One platform a year is needed for the top of a lifting stage that handles glass. From its centre in mm: M6 posts stand under it at (±193.9, ±80). Two lift nuts on 8 mm screws, at (137, 96) and (-137, -96), push with up to 240 N each and have M3 fixings 8 mm to either side in x. A rotary union with a 24 mm neck sits at the centre, with M4 fixings at x ±28.5. A 42.3 mm square motor hangs through at (-142.2, -38.1), turned 105 degrees; its M5 fixings, in its own axes, are at (±20.5, 31) and (±36, -7), and its gear's mesh must be adjustable. Pump and valve, M3 at 74 mm pitch in x, are centred at (105, -92) and (105, -48), and a circuit board, M3 on 88 x 64 mm, at (-52, -78). Room is ±205 in x and ±130 in y.

Everything sits on one level, so a flat plate with holes is enough. Routing it from 10 mm polycarbonate gives all positions in one setting, keeps the lifted mass low and insulates the board.

The plate is 406 x 240 mm, 2 mm short of the limit at its left and right edges. The lift nuts are close to two of the posts, about 59 mm away, so the weight on the lower deck has a short way through the plastic. They sit over 9 mm holes that clear the screws.

Pump, valve and board are screwed into M3 threads in the plate and the union into M4, so no nuts are needed underneath. The union's neck has a 25 mm hole. The motor passes through a 45 mm square window with 1.3 mm free all round, and its 5.5 mm screw holes allow a quarter of a millimetre each way to set the gear's mesh.

The model, in build123d:

```python
"""Upper deck."""

import math
from build123d import *

CLEAR = {3: 3.4, 4: 4.5, 5: 5.5, 6: 6.6, 8: 9, 12: 13.5}  # ISO 273 medium
PLATE_T = 10
PLATE_R = 3
BELT_Y = 36
PULLEY_Y = -12
IDLER_D = 34
IDLER_X = 20.5
IDLERS = [(side * IDLER_X, BELT_Y - IDLER_D / 2) for side in (-1, 1)]
PILLARS = [(side * 36, -19) for side in (-1, 1)]
TRUCK_HALF = 26
HEAD_BACK = -TRUCK_HALF - PLATE_T
Z_BLOCK_TOP = 13
SLIDER_FACE = HEAD_BACK - Z_BLOCK_TOP
NUT_CIRCLE = 16
PUMP_PITCH = 74
BOARD_HOLES = [(x, y) for x in (-44, 44) for y in (-32, 32)]
WIDE_GAP = 508
WIDE_HEAD_L = 240
LIFT_AT = (137, 96)
LIFT_RAIL_Y = -80
DECK_W = 406
DECK_POST = (22.225, 38.1, 84)
DECK_POST_X = WIDE_GAP / 2 + SLIDER_FACE - DECK_POST[0] / 2
GEAR_MODULE = 2.5
GEAR_HELIX = 30
WHEEL_TEETH = 84
PINION_TEETH = 18
PINION_ANGLE = 195
MOTOR_WINDOW = 45
UNION_PITCH = 57
UNION_NECK = (24, 16)
STAGE_BOARD = (-52, -78)
STAGE_PUMP = (105, -92)
STAGE_VALVE = (105, -48)
SIDES = (-1, 1)


def polar(radius, degrees, centre=(0, 0)):
    return centre[0] + radius * math.cos(math.radians(degrees)), centre[1] + radius * math.sin(math.radians(degrees))


def holes(d, points):
    with Locations(*points):
        Circle(d / 2, mode=Mode.SUBTRACT)


def span(size, middle=0):
    return middle - size / 2, middle + size / 2


def board_holes(x, h):
    holes(3, [(x + across, h + up) for across, up in BOARD_HOLES])


LIFTS = [(side * LIFT_AT[0], side * LIFT_AT[1]) for side in (1, -1)]
DECK_POSTS = [(a * DECK_POST_X, b * LIFT_RAIL_Y) for a in SIDES for b in SIDES]


def pitch_radius(teeth):
    return teeth * GEAR_MODULE / math.cos(math.radians(GEAR_HELIX)) / 2


PINION_AT = polar(pitch_radius(WHEEL_TEETH) + pitch_radius(PINION_TEETH), PINION_ANGLE)
TURN_MOTOR = Location(PINION_AT, PINION_ANGLE - 90)
TURN_MOTOR_SCREWS = [(x, y - PULLEY_Y) for x, y in IDLERS + PILLARS]

with BuildPart() as deck:
    with BuildSketch():
        RectangleRounded(DECK_W, WIDE_HEAD_L, PLATE_R)
        holes(CLEAR[6], DECK_POSTS)
        holes(UNION_NECK[0] + 1, [(0, 0)])
        holes(4, [(x, 0) for x in span(UNION_PITCH)])
        holes(CLEAR[8], LIFTS)
        holes(CLEAR[3], [(x, y) for middle, y in LIFTS for x in span(NUT_CIRCLE, middle)])
        holes(3, [(x, y) for middle, y in (STAGE_PUMP, STAGE_VALVE) for x in span(PUMP_PITCH, middle)])
        board_holes(*STAGE_BOARD)
        with Locations(TURN_MOTOR):
            RectangleRounded(MOTOR_WINDOW, MOTOR_WINDOW, 5, mode=Mode.SUBTRACT)
            holes(CLEAR[5], TURN_MOTOR_SCREWS)
    extrude(amount=PLATE_T)

result = deck.part
```
